The luggage carrier over a bicycle's rear wheel needs a frame round the edge of its platform. Positions are from the rear axle, forward and up.

- It rests on two crosswise hoops of 10 mm tube, one 133 mm behind the axle and one 104 mm ahead. Their tops are 296 mm up and level over 110 mm of width. It will be welded to both.
- The seat clamp and its lock need everything ahead of 200 mm.
- Luggage of 250 N lies on the platform, and counts three times over bumps. Assume that this part carries it alone, although inner rods will help.
- Bags should not slide forward against the seatpost.
- Straps and hands touch it, so no sharp ends.
- Rain and salt; 20,000 a year.

A single bent tube makes the whole edge with no corners to join. I use 6061 tube of 10 mm with a 1.5 mm wall, bent soft and heat treated to T6 after welding.

The loop is 120 mm wide outside and runs from 178 mm behind the axle to 178 mm ahead, measured to the tube's middle, which leaves 17 mm before the seat clamp's space. Over its last 60 mm the front rises by 11 mm, giving bags an edge to stop against. Bends have a 20 mm radius, two diameters, so the thin tube doesn't buckle. The tube's two ends meet in the middle of the back, 0.4 mm apart. Left open, they would miss the need for no sharp ends: their cut edges would lie bare to straps and hands, and let in rain and salt. So before the heat treatment they are welded together all round, which fills the gap, and dressed flush. A 3 mm vent, drilled first in the underside 20 mm from the joint, lets hot air out and water drain.

Between the hoops each side spans 237 mm. With half the luggage spread along it, the moment is 125 N x 237 mm / 8 = 3.7 N m, or 50 MPa on 74.6 mm³. Three times that over bumps is 149 MPa, against 240.

The model, in CadQuery:

```python
"""Rack loop. The origin is on the ground, 252 mm below the rear axle; x points forward and z up."""

from math import sin, tan
import cadquery as cq

RACK_Z = 553
RACK_HALF = 55
RACK_TUBE = 10
RACK_BEND = 20
VENT_D, VENT_Y = 3, 20  # vent of the closed tube, and its distance from the joint


def corner(a, b, c, r):
    """Start, middle and end of the arc of radius r in the corner at b."""
    u, v = (a - b).normalized(), (c - b).normalized()
    half = u.getAngle(v) / 2
    return b + u * (r / tan(half)), b + (u + v).normalized() * (r / sin(half) - r), b + v * (r / tan(half))


def chain(points, radius):
    """A wire along straights through points, with an arc in each corner."""
    edges = []
    last = points[0]
    for a, b, c in zip(points, points[1:], points[2:]):
        start, middle, end = corner(a, b, c, radius)
        edges += [cq.Edge.makeLine(last, start), cq.Edge.makeThreePointArc(start, middle, end)]
        last = end
    edges.append(cq.Edge.makeLine(last, points[-1]))
    return cq.Wire.assembleEdges(edges)


LOOP_HALF = [(-178, 0.2, RACK_Z), (-178, RACK_HALF, RACK_Z), (118, RACK_HALF, RACK_Z), (178, RACK_HALF - 6, RACK_Z + 11)]
RACK_LOOP = LOOP_HALF + [(x, -y, z) for x, y, z in LOOP_HALF[::-1]]
wall = 1.5

path = chain([cq.Vector(*p) for p in RACK_LOOP], RACK_BEND)

# Up through the lower wall only
vent = cq.Workplane("XY", origin=(RACK_LOOP[0][0], VENT_Y, RACK_Z - RACK_TUBE)).circle(VENT_D / 2).extrude(RACK_TUBE)

# The weld fills the gap between the tube's ends, and is dressed flush
weld = (
    cq.Workplane("ZX", origin=RACK_LOOP[-1])
    .circle(RACK_TUBE / 2)
    .circle(RACK_TUBE / 2 - wall)
    .extrude(RACK_LOOP[0][1] - RACK_LOOP[-1][1])
)

result = (
    cq.Workplane("ZX", origin=RACK_LOOP[0])
    .circle(RACK_TUBE / 2)
    .circle(RACK_TUBE / 2 - wall)
    .sweep(path, transition="transformed")
    .cut(vent)
    .union(weld)
)
```
